- A servo's steering arm that gives way under a blow and returns to centre.
- Datum: output axis; z from the servo's floor. Sizes in mm.
- Hub below, Ø9: four V lobes, one of them along the arm, from z 34.5, 1.9 high less a 0.1 flat on the crest, falling over 38° to each side. In its middle a post stands up, Ø3.8 at z 43.6, drafted 0.5°.
- A fixed Ø8.2 washer lies on the post at z 43.6.
- Coil spring under the washer: outside Ø7.3, inside Ø5.5; 31 N at 6.5 long, 44 N at 5.25.
- The arm must turn 25° each way, rising 1.25, and stop there.
- Ball stud: M2.5, 6.5 long, flange Ø5.8; axis at radius 17, flange seat at z 31.4. The ball's centre is 4.9 lower and takes 13 N sideways.
- The servo's case reaches z 30.8 under the arm.
- Runs dry, outdoors. 200,000 a year.

PA6 slides dry on the hub and takes knocks, and a moulding gives ring, notches, sleeve and arm in one piece.

- Four V notches match the lobes, and the rim stays 0.15 mm off the hub, so only the flanks bear.
- A sleeve inside the spring guides the arm on the post over about 7.5 mm, less at the notches, with 0.15 mm of play. It ends at z 42.35, so it meets the washer after 1.25 mm of lift. The flanks still bear there, and the spring brings the arm back.
- The spring's foot sits in a Ø7.6 pocket at z 37.1, which gives its 6.5 mm length.
- The head reaches down to z 31.4 and is 7.3 mm deep, room for the whole stud. A second 2 mm hole lies at radius 20.4.
- The hanging ball twists the bar, so its underside is full. Only the top is recessed, and 2.5 mm remains. I estimate 1 mm of give at the ball, to be tested.

The part in CadQuery (millimetres):

```python
"""Saver arm."""

import math
import cadquery as cq

EDGE_R = 0.3
TOP_DRAFT = 1
PLAY = 0.1
SEAT_LEAD_IN = 0.3
HUB_D = 9
CAM_Z = 34.5
POST_D = 3.8
POST_TOP = 43.6
POST_PLAY = 0.15
POST_DRAFT = 0.5
CAM_H, CAM_ANGLE = 1.9, 38  # V lobes with helical flanks; the arm sits on these and lets go at about 0.18 N m
CAM_LOBES = 4
CAM_GAP = 0.15
SAVER_TURN = 25
SAVER_LIFT = CAM_H * SAVER_TURN / CAM_ANGLE
SLEEVE_D, SLEEVE_TOP = 5.3, POST_TOP - SAVER_LIFT  # it guides the arm, and ends the turn by meeting the washer while the flanks still bear
ARM_LOW, ARM_TOP, ARM_W = 35, 38.7, 7.8
ARM_RING_D, ARM_RING_Z, ARM_CHAMFER, RING_CHAMFER = 10.5, 36.5, 0.4, 0.8
HEAD_Z = 31.4
STUD_R, SPARE_R, SPARE_D = 17, 20.4, 2
RECESS_RIM, RECESS_DEPTH = 0.9, 1.2
SPRING_Z = 37.1
SPRING_POCKET = 7.6
STUD_THREAD = 2.5


def level(z):
    return cq.Workplane("XY", origin=(0, 0, z))


def cam_lobes(outer):
    """The saver's V lobes, the first one on +x. Their flanks are helical, so that hub and arm bear face on face at every angle."""
    inner, foot, run = POST_D / 2 - 0.3, CAM_Z - 0.5, CAM_ANGLE + 4
    flanks = []
    for side in (-1, 1):
        sections = []
        for angle in (run * k / 4 for k in range(5)):
            height = CAM_Z - foot + CAM_H * (1 - angle / CAM_ANGLE)
            section = cq.Workplane("XZ").moveTo(inner, foot).rect(outer - inner, height, centered=False).val()
            sections.append(section.rotate(cq.Vector(0, 0, 0), cq.Vector(0, 0, 1), side * angle))
        flanks.append(cq.Solid.makeLoft(sections))
    lobe = cq.Workplane(obj=flanks[0]).union(cq.Workplane(obj=flanks[1]))
    lobes = lobe
    for k in range(1, CAM_LOBES):
        lobes = lobes.union(lobe.rotate((0, 0, 0), (0, 0, 1), 360 * k / CAM_LOBES))
    return lobes


def post_radius(z):
    return POST_D / 2 + (POST_TOP - z) * math.tan(math.radians(POST_DRAFT))


cam_low = CAM_Z + CAM_GAP

# bar
arm = (
    level(ARM_RING_Z)
    .center(SPARE_R / 2, 0)
    .slot2D(SPARE_R + ARM_W, ARM_W)
    .extrude(ARM_TOP - ARM_RING_Z)
    .faces(">Z")
    .edges()
    .chamfer(ARM_CHAMFER)
)
arm = arm.union(
    level(ARM_RING_Z)
    .center(SPARE_R / 2, 0)
    .slot2D(SPARE_R + ARM_W, ARM_W)
    .extrude(ARM_LOW - ARM_RING_Z, taper=TOP_DRAFT)
)

# head
arm = arm.union(
    level(ARM_RING_Z)
    .center((STUD_R + SPARE_R) / 2, 0)
    .slot2D(SPARE_R - STUD_R + ARM_W, ARM_W)
    .extrude(HEAD_Z - ARM_RING_Z, taper=TOP_DRAFT)
)
arm = arm.faces("<Z").edges().fillet(EDGE_R)

# a recess in the top, which runs up to the ring; the underside is full, since the hanging ball twists the bar
recess = (
    level(ARM_TOP - RECESS_DEPTH)
    .center(STUD_R / 2, 0)
    .rect(STUD_R, ARM_W - 2 * RECESS_RIM)
    .extrude(RECESS_DEPTH)
    .cut(level(ARM_TOP - RECESS_DEPTH).circle(ARM_W / 2 + PLAY).extrude(RECESS_DEPTH))
    .cut(level(ARM_TOP - RECESS_DEPTH).center(STUD_R, 0).circle(ARM_W / 2).extrude(RECESS_DEPTH))
)
arm = arm.cut(recess)

# ring, bevelled all round, with the spring's pocket and the sleeve that stands in it
ring = (
    cq.Workplane("XZ")
    .polyline([
        (0, cam_low), (HUB_D / 2, cam_low), (HUB_D / 2, ARM_RING_Z), (ARM_RING_D / 2, ARM_RING_Z), (ARM_RING_D / 2, ARM_TOP - RING_CHAMFER),
        (ARM_RING_D / 2 - RING_CHAMFER, ARM_TOP), (0, ARM_TOP),
    ])
    .close()
    .revolve(360, (0, 0, 0), (0, 1, 0))
)
arm = (
    arm.union(ring)
    .cut(level(SPRING_Z).circle(SPRING_POCKET / 2).extrude(ARM_TOP - SPRING_Z))
    .union(level(SPRING_Z).circle(SLEEVE_D / 2).extrude(SLEEVE_TOP - SPRING_Z, taper=POST_DRAFT))
)

# bore with its lead-in, and the V notches
bore = cq.Solid.makeCone(
    post_radius(cam_low) + POST_PLAY / 2, post_radius(SLEEVE_TOP) + POST_PLAY / 2, SLEEVE_TOP - cam_low, pnt=cq.Vector(0, 0, cam_low)
)
lead_in = cq.Solid.makeCone(post_radius(cam_low) + SEAT_LEAD_IN, post_radius(cam_low), SEAT_LEAD_IN, pnt=cq.Vector(0, 0, cam_low))
arm = (
    arm.cut(cq.Workplane(obj=bore))
    .cut(cq.Workplane(obj=lead_in))
    .cut(cam_lobes(HUB_D / 2 + 2 * PLAY))
    .cut(level(HEAD_Z).center(STUD_R, 0).circle(STUD_THREAD / 2).extrude(ARM_TOP - HEAD_Z))
    .cut(level(HEAD_Z).center(SPARE_R, 0).circle(SPARE_D / 2).extrude(ARM_TOP - HEAD_Z))
)

result = arm
```
